- Pushes out the right half of a robot vacuum's bumper and signals when it is knocked in.
- Datum: axis of a fixed upright post, 5.4 mm in diameter, at the face below the arm. "Inboard" is towards the robot's centreline.
- Height free on the post: 4.4 mm, up to a washer.
- Bumper's inner wall: radius 157.5, centred 126 behind and 28 inboard. It moves 4 mm rearward.
- Compression spring: 5 mm outside, 4.2 mm inside, 17 mm free, 0.37 N/mm. Its axis runs fore and aft, 11.5 inboard and 2.2 up; its fixed seat is 12 ahead.
- Optical fork: slot 5 mm wide, centred 20.5 inboard, open from 17 to 24 up. The beam crosses it 1 mm behind the post's axis. It must be blocked at rest and open by about half stroke.
- Dusty, no grease. 50,000 a year.

This is a small lever that rubs on a post and a wall without grease, so acetal suits it. It must be black, coloured with carbon black: natural acetal as thin as the flag lets infrared through, and the fork could miss it. It is 4 mm thick in the 4.4 mm space, with a 5.75 mm bore on the post.

The outer end is a 3 mm radius nose, centred 30 mm outboard and 17 mm ahead, which slides along the curved wall. The spring sits on a 3.4 mm peg at a length of 10 mm and pushes with 7 x 0.37 = 2.6 N. Through its 11.5 mm lever that gives about 1.4 N at the wall.

The inboard end carries an upright flag, 2 mm thick, with 1.5 mm free on each side in the slot. It laps the beam by about 1.7 mm. A full stroke turns the arm 9 degrees and moves the flag 3.3 mm, so the beam opens near half stroke.

The mould parts through the peg's axis, which frees the peg without a slide.

The part in build123d (millimetres):

```python
"""Right bumper arm. x forward, y left, z up, origin on the floor under the robot's middle; the post's axis is at x = 126, y = -28, and the face below the arm at z = 29. The left arm is drawn first, then mirrored."""

import functools
import math
from build123d import *

WALL = 2.2
DRAFT = 1
FINE_DRAFT = 0.5
BODY_R = 160
SEAM_Z = 18
GUIDE = (126, 28)
GUIDE_D = 5.4
FEELER_Z = 29.2
FEELER_T = 4
FEELER_TIP_Y = 58
FEELER_TIP_R = 3
FORK_X = 125
FLAG_Y = 7.5
FEELER_SPRING_Y = 16.5
FEELER_SPRING_D = 5
FLAG_LAP = 1.7  # the flag clears the fork's beam at half its stroke
MAIN_BOARD_Z = 56


def tan(degrees):
    return math.tan(math.radians(degrees))


def polar(r, degrees):
    return r * math.cos(math.radians(degrees)), r * math.sin(math.radians(degrees))


def rect(x0, x1, y0, y1, r=0):
    with BuildSketch() as outline:
        with Locations(((x0 + x1) / 2, (y0 + y1) / 2)):
            RectangleRounded(abs(x1 - x0), abs(y1 - y0), r) if r else Rectangle(abs(x1 - x0), abs(y1 - y0))
    return outline.sketch


def disc(at, r):
    with BuildSketch() as outline:
        with Locations(at):
            Circle(r)
    return outline.sketch


def link(a, ra, b, rb):
    """Two circles and the tangents between them."""
    way = math.degrees(math.atan2(b[1] - a[1], b[0] - a[0]))
    off = math.degrees(math.acos((ra - rb) / math.dist(a, b)))
    on = lambda c, r, angle: Vector(c) + Vector(polar(r, angle))
    p, q, s, t = on(a, ra, way - off), on(b, rb, way - off), on(b, rb, way + off), on(a, ra, way + off)
    return Sketch([Face(Wire([Edge.make_line(p, q), Edge.make_three_point_arc(q, on(b, rb, way), s), Edge.make_line(s, t), Edge.make_three_point_arc(t, on(a, ra, way + 180), p)]))])


def prism(outline, z0, z1, draft=0):
    """The outline at z0, drawn to z1; with draft it narrows on the way."""
    solid = Solid.extrude(Pos(0, 0, z0) * outline.faces()[0], (0, 0, z1 - z0))
    sides = [f for f in solid.faces() if f.bounding_box().size.Z > abs(z1 - z0) / 2]
    return solid.draft(sides, Plane((0, 0, z0), z_dir=(0, 0, z1 - z0)), draft) if draft else solid


def block(x0, x1, y0, y1, z0, z1, draft=0):
    return prism(rect(x0, x1, y0, y1), z0, z1, draft)


def peg(at, root, tip, d, draft=FINE_DRAFT):
    """A boss, or the pin that forms a hole: d at its tip, wider at its root."""
    base = Plane((*at, root), x_dir=(1, 0, 0), z_dir=(0, 0, tip - root))
    return Solid.make_cone(d / 2 + abs(tip - root) * tan(draft), d / 2, abs(tip - root), base) if draft else Solid.make_cylinder(d / 2, abs(tip - root), base)


def hole(at, z0, z1, d):
    return peg(at, z0, z1, d, 0)


def rod(start, end, d):
    way = Vector(end) - Vector(start)
    return Solid.make_cylinder(d / 2, way.length, Plane(start, z_dir=way))


def wall_r(z):
    return BODY_R - (z - SEAM_Z) * tan(DRAFT)


FEELER_MID_Z = FEELER_Z + FEELER_T / 2
FEELER_TIP_X = math.sqrt((wall_r(FEELER_Z + FEELER_T) - WALL - FEELER_TIP_R) ** 2 - FEELER_TIP_Y ** 2)


@functools.cache
def make_left_bumper_arm():
    x, top, flag_x = GUIDE[0], FEELER_Z + FEELER_T, FORK_X - FLAG_LAP - 0.1
    with BuildPart() as arm:
        outline = Sketch() + [disc(GUIDE, 4.8), link(GUIDE, 2, (FEELER_TIP_X, FEELER_TIP_Y), 1.6), disc((FEELER_TIP_X, FEELER_TIP_Y), FEELER_TIP_R), rect(x - 2, x + 2, FLAG_Y - 2, GUIDE[1]), rect(flag_x - 0.2, x, FLAG_Y - 2, FLAG_Y + 2)]
        add([prism(outline, FEELER_MID_Z, top), prism(outline, FEELER_MID_Z, FEELER_Z)])
        add([rod((x, FEELER_SPRING_Y, FEELER_MID_Z), (x + 5, FEELER_SPRING_Y, FEELER_MID_Z), FEELER_SPRING_D - 1.6), block(flag_x, x + 1, FLAG_Y - 1, FLAG_Y + 1, top, MAIN_BOARD_Z - 5, FINE_DRAFT)])
        add([hole(GUIDE, FEELER_Z, top, GUIDE_D + 0.35), hole((FEELER_TIP_X, FEELER_TIP_Y), FEELER_Z, top, 2.5)], mode=Mode.SUBTRACT)
    return arm.part


def mirrored(part, plane=Plane.XZ):
    with BuildPart() as twin:
        add(part)
        mirror(about=plane, mode=Mode.REPLACE)
    return twin.part


@functools.cache
def make_right_bumper_arm():
    return mirrored(make_left_bumper_arm())


result = make_right_bumper_arm()
```
